- Closes one leaning side of a ditching bucket's scoop, behind the side cutter. Two per bucket, 3,000 a year.
- Datum: nose of the base edge, at its underside; y back, z up. The side's outer face leans out 29° from upright.
- Shell, 6 mm sheet: floor underside at z = 15; back of 130 mm outside radius about (326, 145). Its edges meet this plate's inner face.
- Roof: its underside falls 33° rearward through (333, 288) and rests on this plate. The roof's overhanging part ends at y = 397.
- Side cutter: outer faces flush; its rear edge runs through (146, 7), (156, 62), (321, 269) and up to the roof at y = 333.
- Wear strips reach z = 5 and a 140 mm radius about the same axis, and must touch the ground first.
- One tooth can put 15 kN into this side, shared with the cutter. Wet, stony soil.

The plate has to seal the scoop and stiffen the cutter. Along a seam of about 350 mm, 15 kN gives 15,000 / (350 × 6) = 7 MPa in 6 mm sheet, so strength doesn't set the thickness. I take 6 mm S355, the shell's own gauge, laser cut and left flat. With square edges, one blank serves both sides.

The rear outline follows the shell at 138 mm radius. That leaves a step outside the shell for the outer weld, yet stays 2 mm inside the wear strips. The step is 8 mm at the back but 5 mm under the floor, where the edge's inner corner stands 2.9 mm higher than its outer one; a 4 mm fillet still fits. Because the plate leans, this outline is an ellipse in its own plane.

The top edge is cut 2.9 mm low, since the inner corner of a leaning square edge stands that much higher (6 × sin 29°). That corner then carries the roof. At y = 397 the edge steps up 6 mm and hooks behind the end of the roof's overhang, which locates the plate for tacking.

CAD program (CadQuery, mm):

```python
"""Side plate. The inner corner of its top edge carries the roof, and a step hooks behind the roof's shoulder."""

from math import acos, cos, degrees, radians, sin, tan
import cadquery as cq

EDGE_T = 15
LEAN = 29  # degrees from upright
KNEE_Z = 278  # where the leaning outer face would meet that of the side cutter's upright part, were the bend sharp
SHEET_T = 6  # shell and side plates
SIDE_LIP = 8  # the side plates stand past the shell, a land for the outer weld
CUTTER_T = 10
CUTTER_BEND_R = 30
CUTTER_HEEL_Y, CUTTER_ELBOW = 146, (156, 62)
NOTCH_Y = 333  # where cutter, side plate and roof meet
BEND_K = 0.43  # neutral layer in bends of 1 to 3 thicknesses
BACK_R = 130  # outside
ROOF_Y, ROOF_SLOPE = 260, 33
FIT_GAP = 0.15  # from the rearmost corner of the roof's overhang back to the step
SIN = sin(radians(LEAN))
COS = cos(radians(LEAN))
BACK_Z, HEEL_R = EDGE_T + BACK_R, BACK_R + SIDE_LIP
KNEE_HALF = (CUTTER_BEND_R + CUTTER_T) * tan(radians(LEAN / 2))
KNEE_START, NOTCH_Z = KNEE_Z / COS - KNEE_HALF, KNEE_Z + KNEE_HALF
KNEE_FLAT = radians(LEAN) * (CUTTER_BEND_R + BEND_K * CUTTER_T)


def on_side(y, z):
    """A place on the leaning outer face, in the plane of the plate."""
    return (y, z / COS)


def under_roof(y):
    """Height of the roof's underside."""
    return NOTCH_Z - (y - NOTCH_Y) * tan(radians(ROOF_SLOPE))


def at_knee(start, end_y):
    """Where a straight edge of the cutter, which leaves the bend at end_y, enters it."""
    return (end_y - (end_y - start[0]) * KNEE_FLAT / (KNEE_START + KNEE_FLAT - start[1]), KNEE_START)


HEEL = on_side(CUTTER_HEEL_Y, EDGE_T - SIDE_LIP)
ELBOW = on_side(*CUTTER_ELBOW)
KNEE_REAR = at_knee(ELBOW, NOTCH_Y)
ROOF_NORMAL = (sin(radians(ROOF_SLOPE)), cos(radians(ROOF_SLOPE)))
BACK_Y = ROOF_Y + ((under_roof(ROOF_Y) - BACK_Z) * ROOF_NORMAL[1] - BACK_R + SHEET_T) / ROOF_NORMAL[0]  # the back's axis: floor and roof are its tangents

drop = SHEET_T * SIN
step_y = BACK_Y + BACK_R * ROOF_NORMAL[0] + FIT_GAP

# The heel's arc ends where it meets the top edge behind the step
top_distance = BACK_R - SHEET_T + (SHEET_T - drop) * ROOF_NORMAL[1]
arc_end = 90 - ROOF_SLOPE - degrees(acos(top_distance / HEEL_R))

result = (
    cq.Workplane("XY")
    .moveTo(*HEEL)
    .lineTo(*on_side(BACK_Y, BACK_Z - HEEL_R))
    .ellipseArc(HEEL_R, HEEL_R / COS, -90, arc_end)
    .lineTo(*on_side(step_y, under_roof(step_y) - drop + SHEET_T))
    .lineTo(*on_side(step_y, under_roof(step_y) - drop))
    .lineTo(*on_side(NOTCH_Y, under_roof(NOTCH_Y) - drop))
    .lineTo(*KNEE_REAR)
    .lineTo(*ELBOW)
    .close()
    .extrude(SHEET_T)
)
```
